- Drives a gripper's ball screw from the motor at 2:1.
- Datum: the shoulder on the motor shaft, distances outward.
- Shaft: 3 mm, with a flat 1 mm from its axis between 0.5 and 3.1 mm.
- Mating wheel: 54 teeth, module 0.4, 20 degrees, axis 16.2 mm away, teeth from 4.4 to 6.9 mm. Play in the mesh 0.08 mm, as the shafts lie in two housings.
- The shaft leaves through a 10 mm hole in a wall that ends at 1.2 mm.
- A key reaches the shaft from the side through a 3.3 mm hole centred at 1.2 mm.
- A fixed cover lies at 7.3 mm.
- Torque 0.036 Nm peak; 9,000 rpm; greased.
- Fitted and removed with the motor in place. 600 a year.

A ratio of 2:1 and 16.2 mm between axes give 27 teeth. The tooth force is only 0.036 / 0.0054 = 7 N, but the teeth run at 5 m/s, so wear decides: 16MnCr5, turned, hobbed and case hardened.

The teeth are 11.6 mm across the tips and can't enter the 10 mm hole. An 8 mm hub goes in instead, rests on the shaft's shoulder and carries the teeth out to the wheel. The hub is also smaller than the tooth roots, so the hob runs out freely.

An M2 set screw 1.8 mm from the hub's end meets the flat within sight of the key hole. The teeth are 3 mm wide and cover the wheel's 2.5. At 6.9 mm overall, 0.4 mm is left to the cover.

The part in CadQuery (millimetres):

```python
"""Motor pinion."""

import math
import cadquery as cq

PRESSURE_ANGLE = 20
SMALL_LEAD = 0.2
MOTOR_X = 14.5
PILOT_H = 1
SHAFT_D = 3
SHOULDER_OUT = 0.3
GEAR_MODULE = 0.4
MOTOR_TEETH = 27
GEAR_END_X = 22.7
MOTOR_PINION_W = 3
MOTOR_PINION_X = MOTOR_X + PILOT_H + SHOULDER_OUT
HUB_D = 8
HUB_FILLET = 0.6
SET_IN = 1.8
GEAR_BACKLASH = 0.08  # the two shafts lie in two housings


def gear_outline(module, teeth, backlash):
    """Involute teeth; one stands on +x."""
    pitch_r = module * teeth / 2
    base_r, root_r, tip_r = pitch_r * math.cos(math.radians(PRESSURE_ANGLE)), pitch_r - 1.25 * module, pitch_r + module
    flank_r = max(base_r, root_r)
    involute = lambda r: math.tan(math.acos(min(base_r / r, 1))) - math.acos(min(base_r / r, 1))
    half = lambda r: (math.pi * module - backlash) / 4 / pitch_r + involute(pitch_r) - involute(r)
    at = lambda r, a: (r * math.cos(a), r * math.sin(a))
    step = 2 * math.pi / teeth
    outline = cq.Workplane("XY").moveTo(*at(root_r, -half(flank_r)))
    for a in (k * step for k in range(teeth)):
        if root_r < flank_r:
            outline = outline.lineTo(*at(flank_r, a - half(flank_r)))
        outline = (
            outline.threePointArc(at(pitch_r, a - half(pitch_r)), at(tip_r, a - half(tip_r)))
            .threePointArc(at(tip_r, a), at(tip_r, a + half(tip_r)))
            .threePointArc(at(pitch_r, a + half(pitch_r)), at(flank_r, a + half(flank_r)))
        )
        if root_r < flank_r:
            outline = outline.lineTo(*at(root_r, a + half(flank_r)))
        outline = outline.threePointArc(at(root_r, a + step / 2), at(root_r, a + step - half(flank_r)))
    return outline.close()


teeth = MOTOR_TEETH
width = MOTOR_PINION_W
length = GEAR_END_X - MOTOR_PINION_X

toothed = gear_outline(GEAR_MODULE, teeth, GEAR_BACKLASH).extrude(width).translate((0, 0, length - width))
set_hole = cq.Workplane("YZ", origin=(0, 0, SET_IN)).circle(2 / 2).extrude(HUB_D)

gear = (
    cq.Workplane("XY")
    .circle(HUB_D / 2)
    .extrude(length - width)
    .union(toothed)
    # the hub's edge against the teeth
    .edges(cq.selectors.NearestToPointSelector((0, 0, length - width)))
    .fillet(HUB_FILLET)
    # shaft bore with a lead-in
    .faces("<Z")
    .workplane(origin=(0, 0, 0))
    .cskHole(SHAFT_D, SHAFT_D + 2 * SMALL_LEAD, 90)
    .cut(set_hole)
)

result = gear
```
